At one end of a battery box for two 18650 cells, each cell needs its own terminal, the same piece for plus and minus, 20,000 a year and carrying up to 4 A. It drops into plastic guides that are 12.2 mm apart at the foot and open upward by 0.6° of draft a side, accept 0.65 mm of thickness, stand 1.45 mm out from the wall and end 11.7 mm above its foot, while the lid leaves 18.8 mm of height; the cell's centre is 9.2 mm above the foot. On one side it must touch the plus pole of a cell that may be flat-topped, on the other it carries a soldered coil spring of 5.8 mm bore, and a lead or fuse wire is soldered to each.

Flat-topped cells decide the shape, because a plain plate would sit behind the guides and never touch them. A pip pressed 1.2 mm forward from 0.5 mm sheet reaches 1.7 mm, past the guides' 1.45 mm. Its 5.4 mm base also centres the 5.8 mm spring, so one piece serves both poles.

I stamp it from DC01 steel strip, pierced, embossed and blanked in one die, then nickel-plate it so that it solders and resists rust.

The plate is 12 mm wide and 18.6 mm high. Two barbs on each edge stand out 0.3 mm. With the guides' draft, the lower one, 3 mm up, bites 0.17 mm and the upper one, 6 mm up, 0.14 mm, so it pushes in and stays. The 1.6 mm eye for the wire sits 16.6 mm up, clear above the guides. The corners are rounded to 0.8 mm.

The model, in CadQuery:

```python
"""End contact. With an eye for its lead. Drawn lying on its back: Y runs up from the foot, Z from the wall toward the cell."""

import cadquery as cq

CELL_D = 18.4
PLATE_T = 0.5
PLATE_W = 12
PLATE_H = 18.6
CONTACT_R = 0.8
CONTACT_EYE = 1.6
CONTACT_EYE_Z = 16.6
PIP_D, PIP_H, PIP_Z = 3, 1.2, CELL_D / 2  # meets a plus pole ahead of the guides, or centres a spring
BARBS, BARB_H, BARB_L = (3, 6), 0.3, 1.5  # on both edges of each leg; they bite into the guides


def end_corners():
    half = PLATE_W / 2
    edge = [(half, 0)]
    for y in BARBS:
        edge += [(half, y - BARB_L), (half + BARB_H, y), (half, y)]
    edge.append((half, PLATE_H))
    return edge + [(-x, y) for x, y in edge[::-1]]


def pip(z):
    return cq.Solid.makeCone(PIP_D / 2 + PIP_H, PIP_D / 2, PIP_H, pnt=cq.Vector(0, PIP_Z, z))


plate = (
    cq.Workplane("XY")
    .polyline(end_corners())
    .close()
    .extrude(PLATE_T)
    .edges("|Z")
    .edges("<Y or >Y")
    .fillet(CONTACT_R)
    .faces(">Z")
    .workplane(origin=(0, CONTACT_EYE_Z, PLATE_T))
    .hole(CONTACT_EYE)
)

# A pip embossed toward +Z
result = plate.union(cq.Workplane(obj=pip(PLATE_T))).cut(cq.Workplane(obj=pip(0)))
```
